- Collects dirty water and air across a scrubbing path and leads them into one hose.
- Datum: the mouth's plane z = 0, its long centre line y = 0, middle x = 0; travel is towards −y.
- Width: the brush deck ahead is 521 wide between its end plates, its rollers 520. The right plate, at x = −260.5, reaches back to y = 0 and down to z = 0.
- Ahead, a wall at y = −5.8 from z = 12 up. Behind, three stops at y = 5.2, z = 13.5.
- Hose: 38 mm outside, 32 bore, at x = 130, y = 15, joined at z = 82.
- Held at x = −190, 0 and 190 under plates at z = 63.5, with 6 mm of upward float. Each point has a spring, 7.6 inside, 8.8 outside, 13.5 long as fitted and 21 free, and a 6 mm sleeve with a 2.9 mm tapping screw.
- A rubber squeegee hooks on round the mouth and holds its long walls apart.
- Suction: up to 15 kPa.
- 2,000 a year.

The nozzle is a long flat funnel with a hose cup and three spring seats. I mould it in ABS in one piece, 2 mm thick except towards the cup's foot.

The mouth is 516 × 10.2 mm outside, which fits between the wall ahead and the stops behind. But it is 4 mm narrower than the rollers, so lips of its own width would leave a wet strip of 2 mm at each end of the path. The mouth itself can't grow: with the squeegee's hook it is 520.4 mm wide, and the right end plate stands beside it. So I ask the squeegee's designer for lips, and a channel between them, 530 mm wide, 5 past the rollers at each end. The added ends pass under the end plate. When the nozzle floats up 6 mm at one outer spring and stays down at the other, the lips' end rises 6 × (265 + 190) / 380 = 7.2 mm, so the added ends must stay below z = −8. That leaves 4 mm for their roof and channel, above the lips' tips at z = −12. The roof climbs from 38 mm at the ends to 54 at the cup, so the channel grows towards the hose as it gathers flow. The cup's bore is about 33 mm above the roof, slightly more than the hose's. Below, it narrows to 29 at its foot for the mould's shut-off, and the wall there thickens to 5 mm, which may sink and sets the cooling time.

At 15 kPa the tallest wall, 52 mm between squeegee and roof, sees about 0.75 × 0.015 × (52 / 2)² = 7.6 MPa, which ABS bears.

Each spring seat is 8.8 mm across at z = 50, with a 7.2 mm peg that centres the spring. The peg ends at z = 57.5, so it meets the plate above after 6 mm.

A bead 0.8 mm proud and 1.5 high runs round the mouth for the squeegee, except for 35 mm behind, where the cup's foot takes its place and the squeegee's hook must be cut away.

The model, in FreeCAD, has only the nozzle; the squeegee's wider lips and channel, and the cut in its hook, are for the squeegee's designer to draw:

```python
"""Nozzle. The middle of its mouth, the brief's datum, lies here at x = 0, y = 88, z = 30."""

import math
import FreeCAD as App
import Part
from FreeCAD import Vector

DRAFT = 0.6
SMALL_PILOT_D = 2.3
DECK_Y = -173
ROOF_Z = 93.5
NOZZLE_Y = 88
NOZZLE_Z = 30
NOZZLE_HALF = 258
NOZZLE_W = 10.2
NOZZLE_TOP = (68, 84)
NOZZLE_BOSSES = (-190, 0, 190)
NOZZLE_TRAVEL = 6
NOZZLE_SEAT_Z = 80
BEAD = (0.8, 1.5)
INLET_AT = (130, -70)
PIPE_D = 38
PIPE_BORE = 32
Y, Z = Vector(0, 1, 0), Vector(0, 0, 1)


def slab(points, way):
    """The closed outline through the points, extruded along a vector."""
    return Part.Face(Part.makePolygon([*points, points[0]])).extrude(way)


def rod(at, diameter, length, draft=0.0):
    """A cylinder from a point downwards; with draft it widens as it goes."""
    if draft:
        return Part.makeCone(diameter / 2, diameter / 2 + length * math.tan(math.radians(draft)), length, at, -Z)
    return Part.makeCylinder(diameter / 2, length, at, -Z)


CUP_AT, CUP_TOP = Vector(INLET_AT[0], INLET_AT[1] - DECK_Y, NOZZLE_Z), 112


def nozzle_top(x):
    low, high = NOZZLE_TOP
    return low + (high - low) * min(1, (NOZZLE_HALF - x) / (NOZZLE_HALF - CUP_AT.x - 20), (x + NOZZLE_HALF) / (NOZZLE_HALF + CUP_AT.x - 20))


def nozzle_body(wall):
    """A flat funnel, open at the bottom."""
    half, low = NOZZLE_HALF - wall, NOZZLE_Z - 3 * wall
    end, peak = (z - wall for z in NOZZLE_TOP)
    front = [(-half, low), (half, low), (half - 0.6, end), (CUP_AT.x + 20, peak), (CUP_AT.x - 20, peak), (0.6 - half, end)]
    foot, top = NOZZLE_W / 2 - wall, NOZZLE_W / 2 - 0.65 - wall
    side = [(foot, low), (top, 90), (-top, 90), (-foot, low)]
    body = slab([Vector(x, NOZZLE_Y + 10, z) for x, z in front], Vector(0, -20, 0)).common(
        slab([Vector(-300, NOZZLE_Y + y, z) for y, z in side], Vector(600, 0, 0))).Solids[0]
    if not wall:
        return body
    return body.makeFillet(1.2, [e for e in body.Edges if e.CenterOfMass.z > NOZZLE_Z and (e.Length > NOZZLE_W or abs(e.CenterOfMass.x) > half - 1)])


def seat_cores():
    return [rod(Vector(x, NOZZLE_Y, NOZZLE_SEAT_Z - 2), 4.4, NOZZLE_SEAT_Z - nozzle_top(x) + 2, 1) for x in NOZZLE_BOSSES if nozzle_top(x) < NOZZLE_SEAT_Z - 2]


def cup_bore():
    """Where it opens into the funnel its front leans, for the mould's shut-off."""
    rings = []
    for z, shift, grow in ((NOZZLE_Z + 2.5, 1.2, -1.3), (NOZZLE_TOP[1], 0, 0.45), (CUP_TOP + 1, 0, 0.75)):
        centre = CUP_AT + Y * shift + Z * (z - NOZZLE_Z)
        # the seam lies at the back, clear of the funnel
        rings.append(Part.Wire([Part.makeCircle(PIPE_BORE / 2 + grow, centre, Z).rotated(centre, Z, 90)]))
    bore = Part.makeLoft(rings, True, True)
    return bore.makeFillet(1.2, [e for e in bore.Edges if abs(e.CenterOfMass.z - NOZZLE_Z - 2.5) < 0.01])


seat = ROOF_Z - NOZZLE_TRAVEL
nozzle = nozzle_body(0).fuse(rod(CUP_AT + Z * (CUP_TOP - NOZZLE_Z), PIPE_D - 0.4, CUP_TOP - NOZZLE_Z, DRAFT))
nozzle = nozzle.fuse(Part.makeBox(
    2 * (NOZZLE_HALF + BEAD[0]), NOZZLE_W + 2 * BEAD[0], BEAD[1],
    Vector(-NOZZLE_HALF - BEAD[0], NOZZLE_Y - NOZZLE_W / 2 - BEAD[0], NOZZLE_Z)))  # the squeegee hooks over this bead
nozzle = nozzle.removeSplitter()
nozzle = nozzle.fuse([rod(Vector(x, NOZZLE_Y, NOZZLE_SEAT_Z), 8.8, NOZZLE_SEAT_Z - nozzle_top(x) + 1, DRAFT) for x in NOZZLE_BOSSES])  # seats for the springs
nozzle = nozzle.fuse([rod(Vector(x, NOZZLE_Y, seat), 7.2, seat - NOZZLE_SEAT_Z + 0.5, DRAFT) for x in NOZZLE_BOSSES]).removeSplitter()
nozzle = nozzle.cut([rod(Vector(x, NOZZLE_Y, seat), SMALL_PILOT_D, 7.5) for x in NOZZLE_BOSSES])
nozzle = nozzle.cut([nozzle_body(2), cup_bore(), *seat_cores()])

result = max(nozzle.Solids, key=lambda solid: solid.Volume)
Part.show(result)
```
